A toothed belt in a linear axis is tightened by shifting its idler. The part wanted holds the idler's pin behind the axis floor and slides with it. 400 a year are needed, two for each machine.

Datum: pin centre in its middle position, on the floor's rear face.
- Pin: 8.03 mm end, to be pressed in; it must stay square to the floor.
- Belt pull: two spans, 45 N each at rest and up to 195 N each at peak drive, 17.5 mm from the floor's rear face, on the far side of the floor.
- Shift: 6 mm each way along the belt.
- Floor: two M4 threads at 13 mm to each side of the pin, in line with it across the belt.
- A fixed lug's face stands 21 mm from the datum, toward the motor; an M4 jack screw through it pushes the part away from the motor, 5 mm below the floor.

At peak the pull tips the pin with 390 × 17.5 = 6,825 N mm, so it needs a deep seat. The block is 10 mm thick and its 8 mm hole is reamed right through, which gives the pin more than one diameter of grip. The jack screw then meets the middle of the end face.

Two slots, 4.5 mm wide with 12 mm between their end centres, let the block slide ±6 mm under its M4 screws. Along the belt it is 28 mm long: backed off by 6 mm it reaches 20 mm and stays 1 mm clear of the lug. At 40 mm wide it keeps 4.75 mm of metal outside each slot.

I mill it from 6061-T6 plate. It is a flat piece with all its openings square to one face, so slots and pin seat come from the same side.

CAD program (build123d, mm):

```python
"""Tension block. Slides behind the floor and carries the idler pin; z = 0 is the face on the floor."""

from build123d import *

CLEAR = {3: 3.4, 4: 4.5, 5: 5.5, 6: 6.6, 8: 9}
LEAD_IN = 0.4
TENSIONER, TENSION_SCREW_X, TENSION_PLAY = (40, 28, 10), 13, 12  # backed off, the belt goes over the flanges; it is set to 45 N a span
UP = (0, 0, 1)
RIGHT = (1, 0, 0)
REAR = (0, 1, 0)
HANGING = (Align.CENTER, Align.CENTER, Align.MAX)
CUT = Mode.SUBTRACT


def seats(points, out):
    """A place at each point, with its z along out."""
    return [Plane(p, x_dir=REAR if abs(out[0]) > 0.9 else RIGHT, z_dir=out).location for p in points]


def drill(points, out, d, depth, mouth=0):
    """Plain holes, with a 90 degree mouth of that diameter."""
    with Locations(*seats(points, out)):
        Cylinder(d / 2, depth, align=HANGING, mode=CUT)
        if mouth:
            Cone(0, mouth / 2, mouth / 2, align=HANGING, mode=CUT)


w, length, t = TENSIONER
with BuildPart() as block:
    with BuildSketch():
        RectangleRounded(w, length, 2)
        with GridLocations(2 * TENSION_SCREW_X, 0, 2, 1):
            SlotCenterToCenter(TENSION_PLAY, CLEAR[4], 90, mode=CUT)
    extrude(amount=-t)
    drill([(0, 0, 0)], UP, 8, t, 8 + 2 * LEAD_IN)

result = block.part
```
